A small brushed motor needs a gear on its shaft. Heights are measured from the plate that the motor is screwed to.

The shaft is 2.0 mm across, with a flat that leaves 1.5 mm, from height 0.6 to its end at 6.5. Two nylon wheels of module 0.4, profile shift -0.4, mesh with the gear. One has 30 teeth, at 8.0 mm between axes and heights 0.6 to 3.4, and takes the drive. The other has 32 teeth, at 8.4 mm and heights 5.2 to 6.4, and only turns a sensor disc. A fixed stop stands at height 7.0.

The drive wheel must turn at a third of the motor's speed, which reaches 8,200 rpm both ways. Stall torque is about 20 mN m. The gear must neither slip nor need glue. Indoors; 100,000 a year.

A third of the speed on a 30-tooth wheel means 10 teeth. A profile shift of 0.4 cancels the wheels' -0.4, so the distances stay at 8.0 and 8.4. It also lifts the root to a radius of 1.64, which leaves 0.65 of wall round the shaft.

One gear from height 0.6 to 6.4 reaches both wheels and ends 0.6 below the stop. At stall the teeth carry 0.020 / 0.002 = 10 N over 2.8 mm.

Acetal suits the nylon wheels and springs enough for a press fit. The bore is 1.98, or 0.02 tight, and has the shaft's flat, so the flat drives and the press only keeps it in place. A chamfer at the motor end starts it on the shaft. It is injection moulded with a single pin gate on the free end, in the thick wall behind the flat.

The model, in build123d:

```python
"""Pinion. Height h above the motor's plate lies at z = -6.6 - h, so the motor end is on top."""

from collections import namedtuple
from math import acos, cos, degrees, pi, radians, sin, tan
from build123d import *

LEAD_IN = 0.3
DRUM_HALF = 20
SHAFT_D = 2
SHAFT_FLAT = 1.5
SHAFT_PRESS = 0.02
FIRST_IN = -7.2
FIRST_HUB = -13
Teeth = namedtuple("Teeth", "z m shift addendum swell", defaults=(0, 1, 0))
PRESSURE, DEDENDUM, ROOT_ARC = radians(20), 1.3, 0.45  # depths in modules
BACKLASH = 0.05  # in each mesh; each gear's teeth give up half of it
PINION = Teeth(10, 0.4, 0.4, 0.85)


def involute(angle):
    return tan(angle) - angle


def polar(origin, radius, angle):
    return origin[0] + radius * cos(radians(angle)), origin[1] + radius * sin(radians(angle))


HUB = (0, 0)


def rectangle(x0, x1, y0, y1, radius=0):
    with BuildSketch() as shape:
        with Locations(((x0 + x1) / 2, (y0 + y1) / 2)):
            Rectangle(x1 - x0, y1 - y0)
        if radius:
            fillet(shape.vertices(), radius)
    return shape.sketch


def toothed(teeth, start, end):
    """Involute teeth with round roots from z = start to z = end, the first on +x."""
    pitch = teeth.m * teeth.z / 2
    base, tip, root = pitch * cos(PRESSURE), pitch + teeth.m * (teeth.addendum + teeth.shift), pitch - teeth.m * (DEDENDUM - teeth.shift)
    thick = pi / 2 + 2 * teeth.shift * tan(PRESSURE) - (BACKLASH / 2 + teeth.swell) / teeth.m
    half = lambda r: degrees(thick / teeth.z + involute(PRESSURE) - involute(acos(min(base / r, 1))))
    heel, step, outline = root + ROOT_ARC * teeth.m, 360 / teeth.z, []
    foot = base if base > heel + 0.1 else heel
    for k in range(teeth.z):
        on = lambda r, side, tooth=k: polar(HUB, r, tooth * step + side * half(r))
        for side in (-1, 1):
            outline.append(Edge.make_three_point_arc(on(foot, side), on((foot + tip) / 2, side), on(tip, side)))
            if foot > heel:
                outline.append(Edge.make_line(on(heel, side), on(foot, side)))
        outline += [Edge.make_line(on(tip, -1), on(tip, 1)), Edge.make_three_point_arc(on(heel, 1), polar(HUB, root, (k + 0.5) * step), on(heel, -1, k + 1))]
    return Solid.extrude(Pos(0, 0, start) * Face(Wire(outline)), (0, 0, end - start))


def shaft_end(less=0):
    """Section of the rotor shaft at its flat; with less = SHAFT_PRESS, of the pinion's bore."""
    with BuildSketch() as shape:
        Circle((SHAFT_D - less) / 2)
        add(rectangle(SHAFT_FLAT - (SHAFT_D + less) / 2, SHAFT_D, -SHAFT_D, SHAFT_D), mode=Mode.SUBTRACT)
        fillet(shape.vertices().group_by(Axis.X)[-1], 0.35)
    return shape.sketch


with BuildPart() as gear:
    add(toothed(PINION, FIRST_HUB, FIRST_IN))
    extrude(shaft_end(SHAFT_PRESS), DRUM_HALF, both=True, mode=Mode.SUBTRACT)
    chamfer(gear.faces().sort_by(Axis.Z)[-1].inner_wires()[0].edges(), LEAD_IN)

result = gear.part
```
